Our tomato picker holds a fruit in a round mouth and has to push the stalk onto a fixed blade. Design the moving piece that does the pushing.

The mouth is 44 mm wide at its flat rim; call the rim's level zero. A servo's shaft stands parallel to the mouth's axis, 40 mm from it. Its disc horn is 20 mm across and 4 thick, with its top at −8 and two M3 threads at 7 mm either side of the shaft. M3 × 16 screws are in stock. The blade lies flush in the rim along a line from the shaft. It is bare only in a notch, 32 mm from the shaft.

The stalk may stand anywhere in the mouth. The swing is 84°. Cutting takes 0.7 N m, and the servo stalls at 2. It works next to fruit, leaves and hands.

The piece has to sweep the whole mouth, yet deliver the stalk to one spot. Its leading edge is therefore a blunt vee: the bottom lies 32 mm from the shaft, in line with the notch, and the tip reaches about 62 mm, the far side of the rim. Wherever the stalk starts, it slides to the bottom of the vee.

At that radius 0.7 N m pushes with 22 N. If the tip jams at stall, 2,000 / 60 = 33 N bends the 11 × 4 mm section at the vee with 930 N mm, or about 12 MPa, which PA12 stands.

The blade does the cutting, so the finger needs no edge that could cut a hand. It runs 0.5 mm above the rim. But it can press a hand's fingertip onto the blade: the notch is 8 mm wide there, and at stall the vee pushes with 2,000 / 32 = 62 N. The shape doesn't prevent this, so the servo's supply must be off before anyone reaches into the mouth, and a warning beside the mouth has to say so before the tool is used. The finger, 11 mm wide, is too narrow for one that can be read. The designer of the head's body is therefore asked for a yellow label, 40 × 40 mm, with the words "Blade: switch off before reaching in". It goes on the outside of the barrel under the mouth, on the side away from the plants, with its top edge 45 mm below the rim. The finger reaches only 8 mm below the rim, so it never hides the label.

A 24 mm hub reaches down to the horn. With 12.5 mm of nylon under the heads, M3 × 16 screws enter the horn by 3.5 mm. Arm and hub are sintered in one piece, without tooling.

CAD program (FreeCAD, mm):

```python
"""Finger. Its blunt vee gathers the stalk from anywhere in the mouth, and leads it down the notch to the edge.

The origin lies on the servo's shaft, 37 mm below the rim; x runs through the bottom of the vee."""

import FreeCAD as App
import Part
from FreeCAD import Vector

MOUTH_TOP = 37
SERVO_TOP = 22
FINGER_W = 11
FINGER_T = 4
FINGER_GAP = 0.5
FINGER_VEE = ((19, -7), (32, 0), (60, -14))  # it spans the mouth, and its middle passes over the notch
HORN_D, HORN_CIRCLE, HORN_RISE = 20, 14, 7
CLEAR = {2: 2.4, 2.5: 2.9, 3: 3.4, 4: 4.5, 5: 5.5, 6: 6.6, 8: 9, 10: 11}


def chamfered(corners):
    """The points of an outline; a corner with a third figure is chamfered by that much."""
    points = []
    for before, corner, after in zip([corners[-1], *corners], corners, [*corners[1:], corners[0]]):
        here = Vector(corner[0], corner[1], 0)
        if len(corner) > 2:
            for other in (before, after):
                along = Vector(other[0], other[1], 0) - here
                along.normalize()
                points.append(here + along * corner[2])
        else:
            points.append(here)
    return points


def outline(corners, z):
    points = [p + Vector(0, 0, z) for p in chamfered(corners)]
    return Part.Face(Part.makePolygon([*points, points[0]]))


FINGER_LOW, HORN_TOP = MOUTH_TOP + FINGER_GAP, SERVO_TOP + HORN_RISE

top, (heel, middle, tip) = FINGER_LOW + FINGER_T, FINGER_VEE
corners = [(0, heel[1]), (*heel, 1), middle, (*tip, 1), (tip[0] + 2, tip[1] + 4, 1), (middle[0] + 4, FINGER_W, 3), (0, FINGER_W)]
finger = outline(corners, FINGER_LOW).extrude(Vector(0, 0, FINGER_T))
hub = Part.makeCylinder((HORN_D + 4) / 2, top - HORN_TOP, Vector(0, 0, HORN_TOP))
finger = finger.fuse(hub).removeSplitter()
for side in (-1, 1):
    hole = Part.makeCylinder(CLEAR[3] / 2, top - HORN_TOP, Vector(0, side * HORN_CIRCLE / 2, HORN_TOP))
    finger = finger.cut(hole)

result = finger
Part.show(result)
```
